Each of a container's two battery doors is filled with rock wool and lined on the inside with three upright strips. Your part is the strip in the middle; the two beside it are already designed.

From the centre of the leaf:

- The neighbouring strips' edges stand 230 mm to the left and right.
- The leaf's top and bottom rails are 80 mm high tubes, with their middles 1100 mm up and down. Their back faces carry the strip. There is no stile within its width.
- The leaf ends at 1140 mm up and down. Keep the last 20 mm free.
- The wool's surface lies 2 mm below the rails' back faces.

The strip only covers the wool and takes the odd knock while battery modules are exchanged. It faces the cooled battery room when the door is shut, and the weather when it is open.

Two per container and 200 containers make 400 a year.

With no load but knocks, and wool 2 mm behind it to lean on, the strip can be plain 1 mm DC01 sheet. It is laser cut and stays flat.

It measures 454 x 2228 mm. The width leaves a 3 mm seam to the strip on each side, so small errors in the welded leaf don't make the sheets overlap. The height ends 26 mm short of the leaf's edges and still covers most of each rail.

The strip touches the frame only at the two rails, so that is where it is fixed. Four 7 mm holes, two at each end and 228 mm apart, lie 1100 mm from the centre, on the middle line of the rails. They are filled with plug welds, which leave a nearly smooth face and need no access from behind. The holes are 14 mm from the sheet's end. The strip is painted with the finished leaf.

The model, in build123d:

```python
"""Door middle liner."""

from build123d import *

def grid(us, vs):
    return [(u, v) for u in us for v in vs]


def pair(apart, middle=0):
    return (middle - apart / 2, middle + apart / 2)


def row(count, pitch, middle=0):
    return [middle + (k - (count - 1) / 2) * pitch for k in range(count)]


def span(ends):
    return ends[1] - ends[0]


def mid(ends):
    return (ends[0] + ends[1]) / 2


L = 12192
CORNER_L = 178
BASE_Z, TOP_Z = (30, 230), (2730, 2870)  # bottom and top rails
WALL_Z = (BASE_Z[1], TOP_Z[0])
SIDE_X = (CORNER_L, L - CORNER_L)
POST_W = 100
FRONT_POSTS = (3680, 6160, 7260, 8894)
JAMB_W = 70
SILL_H = 100
OPEN_Z = (WALL_Z[0] + SILL_H, WALL_Z[1] - SILL_H)
BAY_X = (FRONT_POSTS[3] + POST_W, SIDE_X[1])  # frame of the battery doors
WIDE_OPEN = span(BAY_X) / 2 - JAMB_W
LINER_T = 1
DOOR_GAP = 10
WIDE_LEAF = WIDE_OPEN - 2 * DOOR_GAP
LEAF_H = span(OPEN_Z) - 2 * DOOR_GAP
LINER_EDGE, LINER_SEAM, LINER_STRIPS = 26, 3, 3
LINER_SPOTS, LINER_END_SPOTS, SPOT_D, SPOT_IN = row(6, 440), pair(228), 7, 14
LINER_W = (WIDE_LEAF - 2 * LINER_EDGE + LINER_SEAM) / LINER_STRIPS - LINER_SEAM


def front(y):
    """The plane at y for sketches in (x, z); it looks toward -y."""
    return Plane.XZ.offset(-y)


def block(xs, ys, zs, mode=Mode.ADD):
    with Locations((mid(xs), mid(ys), mid(zs))):
        Box(abs(span(xs)), abs(span(ys)), abs(span(zs)), mode=mode)


def drill(plane, spots, d, depth=None):
    with Locations(*[plane * Pos(*spot) for spot in spots]):
        Hole(d / 2, depth)


edge = False

high = LEAF_H - 2 * LINER_EDGE
with BuildPart() as liner:
    block(pair(LINER_W), (0, LINER_T), pair(high))
    drill(front(0), grid(LINER_END_SPOTS, pair(high - 2 * SPOT_IN)), SPOT_D)
    if edge:
        drill(front(0), grid([SPOT_IN - LINER_W / 2], LINER_SPOTS), SPOT_D)

result = liner.part
```
